Keep the top edges of the live bars off the earthed cover, in the branch leg of a busbar fitting.

The bars stand on edge, packed side by side, with 0.75 of insulation over the copper: an epoxy coat of 0.25, and 0.5 of tape. Take the taped top edge as z = 0; the cover's flat face is at z = 4.25. That cover must seat on the side walls, whatever the height of the bars turns out to be.

The walls press on the pack from both sides. They stand 24 apart, and may close to just over 23 with a thin pack; nothing may stop them short of the bars. Along the leg, measured from the tee's crossing, a step in the cover stands at 140 and a sponge seal begins at 203. Bars run at up to about 90 °C, and pass 200 °C for a moment in a fault.

The strip must insulate and keep its shape when hot, so I take GPO-3, a glass-polyester laminate. The shape is a plain rectangle, so it is sawn from sheet with no tooling.

The thickness is 3 mm. It leaves 1.25 under the cover, so that a pack standing a little high doesn't lift the cover off the walls. A strip that filled the gap would do so. If the bars are driven upward, they meet the cover through 3 mm of laminate and their own tape.

At 23 mm wide it stays narrower than the thinnest pack, and the walls always reach the bars first. Its length is 63 mm, from the step in the cover to the seal. It has no holes: it is glued on the taped edges and then shut in by the cover.

The part in build123d (millimetres):

```python
"""Branch upper strip. x = 0 is its end at the seal, 203 from the tee's crossing, and x runs back toward the crossing; z = 0 lies on the taped edges."""

from build123d import *

TAP_LEG = 265
BRANCH_LEG = 215
ELBOW_LEG = 120
BOX = 140  # crossing to the inside of each riser
POLES = ("PE", "L1", "L2", "L3", "N")
LIVE = POLES[1:]
BAR_T, PE_T = 4, 2
EPOXY, TAPE_T, TAPE_LAYERS = 0.25, 0.125, 2  # a seamless coat on each welded conductor, and layers of half-lapped tape over it
FILM = EPOXY + TAPE_LAYERS * 2 * TAPE_T
STACK_PITCH = BAR_T + 2 * FILM
STACK = PE_T + len(LIVE) * STACK_PITCH
STRIP_W = STACK - 1
UPPER_STRIP_T = 3  # clear of the top cover, which seats on the walls whatever the height of the stack
SEAL_IN = 12  # the sponge seal's tail follows the strip, and the cover squeezes it to the 4.25 between taped edges and cover
TAP_INNER, BRANCH_INNER, ELBOW_INNER = (leg - SEAL_IN for leg in (TAP_LEG, BRANCH_LEG, ELBOW_LEG))  # where the strips end
length = BRANCH_INNER - BOX
t = UPPER_STRIP_T

with BuildPart() as part:
    Box(length, STRIP_W, t, align=(Align.MIN, Align.CENTER, Align.MIN))

result = part.part
```
